A school car kit has a frame with sloping legs. In each leg, this piece joins two plugs end to end.

- The plugs face each other on one axis, with their shoulders 27.0 mm apart. Each is 10 mm long.
- Each plug is a cross, 6.82 mm across both ways. One bar is 3.9 mm thick, the other 2.0 mm.
- Each plug has 1.8 mm screw holes 2.5 and 7.5 mm from its tip, running along the length of the thick bar. They must stay usable from outside. One of the plugs has a third hole between them, 5 mm from its tip.
- Pupils push the plugs in by hand, and must be able to pull them out again. The piece must stay on while the frame is being built; the finished frame then stops the plugs from sliding out.
- Load along the leg is 2 N. Use is indoors.
- 80,000 a year.

The two shoulders set the length at 27.0 mm. Polypropylene stands repeated pushing in and pulling out, and moulding forms the cross-shaped bore directly.

A bore that gripped over its whole length would be hard to push on and to draw off its slides. So each end grips fully only on a 2.9 mm land near the plug's tip, 6.76 mm across, which presses 0.06 mm on the plug. From there the bore opens at 0.6 degrees a side toward the mouth, and the grip fades out within about 3 mm. The bars get 0.2 mm of play in thickness, so only the cross's ends press.

The outside is 9.8 x 8.8 mm with cut corners, which leaves about 1 mm of wall at the thinnest place. Screw holes of 1.8 mm pass through 2.5 and 7.5 mm from each mouth, in line with those in the plugs; the third hole in one plug stays covered. The mould halves form these holes; two slides form the bore. One more hole opens in the middle of one side.

CAD program (CadQuery, mm):

```python
"""Sleeve."""

from math import radians, sin, tan
import cadquery as cq

DRAFT, BORE_DRAFT, LAND = 1, 0.6, 2.9  # a land is the straight length that grips in a moulded seat
PITCH = 10
BEAM_END = 6.2
HOLE_AF = 6.8
PLUG_AF = HOLE_AF + 0.02  # the plug's cross, from end to end of either bar
PLUG_BAR, PLUG_CORNER = 3.9, 0.45  # thickness of the thick bar, and radius of the cross's corners
PLUG_RIB, PLUG_L, LEAD_IN = 2, 10, 0.6
SMALL_D, SMALL_PITCH, SMALL_FIRST = 1.8, 5, 2.5  # screw holes: diameter, spacing, and the first one's distance from a plug's tip or a mouth
RAIL_HOLES = 7
LONG_HOLES = 11
SLEEVE_W, SLEEVE_T, SLEEVE_CORNER, SLEEVE_GRIP = 9.8, 8.8, 1.4, 0.06
ELBOW_SHOULDER = 7.5
MOUNT_X = 20.6
RUNNING = 0.2
SLOPE = 45
RISE = sin(radians(SLOPE))
BAR_X = MOUNT_X + PITCH * RISE
WHEELBASE = 2 * BAR_X + (LONG_HOLES - 1) * PITCH
APEX = (WHEELBASE / 2 - MOUNT_X) / RISE  # along a leg, from the motor's mount to the frame's top corner
RAIL_MID = PITCH  # from the motor's mount to the middle of the leg's lower beam
RAIL_END = RAIL_MID + (RAIL_HOLES - 1) * PITCH / 2 + BEAM_END
SLEEVE_L = APEX - ELBOW_SHOULDER - RAIL_END


def cross_section(across=PLUG_AF, bar=PLUG_BAR, rib=PLUG_RIB):
    a, b, r = across / 2, bar / 2, rib / 2
    half = [(b, r), (b, a), (-b, a), (-b, r), (-a, r), (-a, -r)]
    points = half + [(-y, -z) for y, z in half]
    cross = cq.Wire.makePolygon([cq.Vector(0, y, z) for y, z in points], close=True)
    return cross.fillet2D(PLUG_CORNER, cross.Vertices())


def sleeve_bore():
    """From the middle to the mouth on +x: drafted, but for the land that grips a plug's tip."""
    section, knee = cross_section(PLUG_AF - SLEEVE_GRIP, PLUG_BAR + RUNNING, PLUG_RIB + RUNNING), SLEEVE_L / 2 - PLUG_L + LEAD_IN
    slope = tan(radians(BORE_DRAFT))
    middle = section.offset2D(-knee * slope, "intersection")[0]
    mouth = section.offset2D((SLEEVE_L / 2 - knee - LAND) * slope, "intersection")[0]
    land_start = section.translate(cq.Vector(knee, 0, 0))
    land_end = section.translate(cq.Vector(knee + LAND, 0, 0))
    return (
        cq.Workplane(obj=cq.Solid.extrudeLinear(land_start, [], cq.Vector(LAND, 0, 0)))
        .union(cq.Workplane(obj=cq.Solid.makeLoft([land_start, middle])))
        .union(cq.Workplane(obj=cq.Solid.makeLoft([land_end, mouth.translate(cq.Vector(SLEEVE_L / 2, 0, 0))])))
    )


def make_sleeve():
    """x runs along the leg from the middle of the piece, and the screw holes run along z.

    The press holds the plugs during building; then the closed triangle of the frame keeps them in.
    """
    w, t, c = SLEEVE_W / 2, SLEEVE_T / 2, SLEEVE_CORNER
    slant = (t - c) * tan(radians(DRAFT))
    upper = [(w, 0), (w - slant, t - c), (w - c, t), (c - w, t), (slant - w, t - c)]
    bore = sleeve_bore()
    first = SLEEVE_L / 2 - SMALL_FIRST
    screw_holes = (
        cq.Workplane("XY")
        .pushPoints([(way * (first - k * SMALL_PITCH), 0) for way in (-1, 1) for k in (0, 1)])
        .circle(SMALL_D / 2)
        .extrude(SLEEVE_T, both=True)
    )
    middle_hole = cq.Workplane("XY").circle(SMALL_D / 2).extrude(SLEEVE_T)
    return (
        cq.Workplane("YZ")
        .polyline(upper + [(-y, -z) for y, z in upper])
        .close()
        .extrude(SLEEVE_L / 2, both=True)
        .cut(bore)
        .cut(bore.rotate((0, 0, 0), (0, 0, 1), 180))
        .cut(screw_holes)
        .cut(middle_hole)
    )


result = make_sleeve()
```
